Please design the body that holds a servo motor's stator between two end brackets. Datum: front face z = 0, z rearward, y up, on the shaft's axis; the rear face is at 102.5.

- Front bracket: 83 j6 spigot, 4.4 long. Rear: 84 j6, 4 long. Each has a 1.5 mm O-ring at its root and M5 screws at x ±28.5, y ±44.5.
- Core: 84.1 diameter, 64 long, front at z 16.5, guided by a 3 mm pin at x 11, z 76.5. Epoxy is poured behind it to z 91.
- Top, y 50: connector housing with M3 on a 31.75 square about z 78.5; earth M4 at x -9.5, z 78.5; an 18.2 × 5.6 plug at z 92.1.
- Outside: M8 bolts with 13 mm heads on a 115 circle, on the diagonals.

Peak torque is 11.9 N m at up to 95 °C. IP65; 6,000 a year.

The outside is the same all along, so I extrude it in 6063-T6, saw it and machine only the bore, the ends and the top. The section is a cross, 100 high and 92 wide, with 65 mm ribs that hold the bracket screws. Reliefs of 8 mm radius between the ribs clear the 13 mm bolt heads. Two shallow grooves run each side of the middle of every face.

The core seat is bored to 84, so the core is at least 0.1 tight. Aluminium outgrows steel by about 0.07 at 95 °C, and it still grips. The step from 83 to 84 at z 16.5 stops the core in front. Behind it, a groove 2 wide and 0.8 deep fills with epoxy and stops it rearward.

A recess at each end of the bore takes the O-ring. The M3 and M4 threads on top are blind, so they open no path inside. The plug gets a window of 22 × 8.5, and the pin a tight 2.99 hole.

CAD program (FreeCAD, mm):

```python
"""Frame."""

import math
import FreeCAD as App
import Part
from FreeCAD import Vector

PITCH = {3: 0.5, 4: 0.7, 5: 0.8}
DRILL_POINT = 140
RECESS_WIDE = 2.1
RECESS_DEEP = 1.15
FLANGE = 100
FRAME_AT, FRAME_END, FRAME_W, RIB_W, RELIEF_R = 17.5, 120, 92, 65, 8
FRAME_L = FRAME_END - FRAME_AT
GROOVES, GROOVE_W, GROOVE_DEEP = (23.5, 28), 2, 1.5
TIE_X = 28.5
TIE_Y = 44.5
TIE_TAP = 12
TIES = [(sx * TIE_X, sy * TIE_Y) for sx in (1, -1) for sy in (1, -1)]
FRONT_SPIGOT_D = 83  # the step from here to the core's seat stops the stator
WINDOW_W, WINDOW_AT, WINDOW_END, WINDOW_R = 22, 105, 113.5, 3.2  # the phase plug stands in it, so that no lead meets its edge
EARTH_X, EARTH_TAP = 9.5, 5.8
PIN_D = 3
PIN_L = 12
PIN_FIT = 0.01
PIN_X = 11
PIN_AT = 94
LOCK_AT, LOCK_W, LOCK_DEEP = 100, 2, 0.8  # the resin sets in this groove, and stops the stator rearward
CORE_D = 84
CORE_AT = 34
POWER_AT = 96
PEDESTAL_TAP = 7.5
POWER = dict(flange=41, holes=31.75, thread=34.9, bore=30.8, back=27, pin=2.4, cup=3.6, tip=19.5)  # 1 3/8-18 UNEF, insert 22-23


def square(side):
    return [(sx * side / 2, sy * side / 2) for sx in (1, -1) for sy in (1, -1)]


def turned(profile):
    """A solid of revolution about z from (radius, z) corners."""
    points = [Vector(r, 0, z) for r, z in profile]
    face = Part.Face(Part.makePolygon(points + points[:1]))
    return face.revolve(Vector(0, 0, 0), Vector(0, 0, 1), 360)


def tap_drill(size, depth):
    """Diameter, and depth to the point, of the drill under a blind thread."""
    d = size - PITCH[size]
    return d, depth + 2 * PITCH[size] + d / 2 / math.tan(math.radians(DRILL_POINT / 2))


def tapped_hole(size, depth):
    """A blind thread that runs from z = 0 toward -z."""
    d, point = tap_drill(size, depth)
    shoulder = depth + 2 * PITCH[size]
    return turned([(0, 0), (size / 2, 0), (size / 2, -depth), (d / 2, -depth), (d / 2, -shoulder), (0, -point)])


def rounded_face(corners):
    """A face in XY from right-angled corners, each (x, y, radius)."""
    arcs = []
    for i, (x, y, r) in enumerate(corners):
        before, after = corners[i - 1], corners[(i + 1) % len(corners)]
        p = Vector(x, y, 0)
        u = Vector(before[0] - x, before[1] - y, 0).normalize()
        v = Vector(after[0] - x, after[1] - y, 0).normalize()
        arcs.append((p + u * r, p + (u + v) * (r * (1 - math.sqrt(0.5))), p + v * r))
    edges = []
    for i, arc in enumerate(arcs):
        edges.append(Part.LineSegment(arcs[i - 1][2], arc[0]).toShape())
        edges.append(Part.Arc(*arc).toShape())
    return Part.Face(Part.Wire(edges))


def rounded_rectangle(x, y, width, height, radius):
    """A rectangle about (x, y) with rounded corners."""
    w, h = width / 2, height / 2
    return rounded_face([(x + sx * w, y + sy * h, radius) for sx, sy in ((-1, -1), (1, -1), (1, 1), (-1, 1))])


def cross_outline(corner):
    """The body's section: four ribs, with reliefs for the mounting bolts between them."""
    rib, w, h = RIB_W / 2, FRAME_W / 2, FLANGE / 2
    return rounded_face([
        (w, -rib, corner), (w, rib, corner), (rib, rib, RELIEF_R),
        (rib, h, corner), (-rib, h, corner), (-rib, rib, RELIEF_R),
        (-w, rib, corner), (-w, -rib, corner), (-rib, -rib, RELIEF_R),
        (-rib, -h, corner), (rib, -h, corner), (rib, -rib, RELIEF_R),
    ])


def frame_outline():
    places = [side * g for g in GROOVES for side in (1, -1)]
    grooves = []
    for p in places:
        for side in (1, -1):
            grooves.append(rounded_rectangle(p, side * FLANGE / 2, GROOVE_W, 2 * GROOVE_DEEP, 0.5))
            grooves.append(rounded_rectangle(side * FRAME_W / 2, p, 2 * GROOVE_DEEP, GROOVE_W, 0.5))
    return cross_outline(1).cut(grooves).Faces[0]


def frame_bore():
    """From the front: recess, register, the stator's shoulder and seat, recess."""
    recess, step = CORE_D / 2 + RECESS_WIDE, CORE_AT - FRAME_AT
    front, seat, rear = FRONT_SPIGOT_D / 2, CORE_D / 2, FRAME_L - RECESS_DEEP
    return [(recess, 0), (recess, RECESS_DEEP), (front, RECESS_DEEP), (front, step), (seat, step), (seat, rear - 0.3), (seat + 0.3, rear), (recess, rear), (recess, FRAME_L)]


top = App.Placement(
    Vector(0, FLANGE / 2, POWER_AT - FRAME_AT),
    App.Rotation(Vector(-1, 0, 0), Vector(0, 0, 1), Vector(0, 1, 0), "ZXY"),
)  # at the power receptacle's axis

frame = frame_outline().extrude(Vector(0, 0, FRAME_L))
frame = frame.cut(turned([(0, 0), *frame_bore(), (0, FRAME_L)]))
frame = frame.cut(Part.makeCylinder(CORE_D / 2 + LOCK_DEEP, LOCK_W, Vector(0, 0, LOCK_AT - FRAME_AT)))

tie_hole = tapped_hole(5, TIE_TAP)
tie_hole_front = tie_hole.rotated(Vector(0, 0, 0), Vector(1, 0, 0), 180)
holes = []
for x, y in TIES:
    holes.append(tie_hole.translated(Vector(x, y, FRAME_L)))
    holes.append(tie_hole_front.translated(Vector(x, y, 0)))
frame = frame.cut(holes)

window = rounded_rectangle(0, (WINDOW_AT + WINDOW_END) / 2 - POWER_AT, WINDOW_W, WINDOW_END - WINDOW_AT, WINDOW_R)
window = window.extrude(Vector(0, 0, -RIB_W / 4))
frame = frame.cut(window.transformed(top.toMatrix()))

holes = [tapped_hole(3, PEDESTAL_TAP).translated(Vector(x, y, 0)) for x, y in square(POWER["holes"])]
holes.append(tapped_hole(4, EARTH_TAP).translated(Vector(EARTH_X, 0, 0)))
holes.append(Part.makeCylinder((PIN_D - PIN_FIT) / 2, PIN_L, Vector(-PIN_X, PIN_AT - POWER_AT, 0), Vector(0, 0, -1)))
frame = frame.cut([hole.transformed(top.toMatrix()) for hole in holes])

result = frame.removeSplitter()
Part.show(result)
```
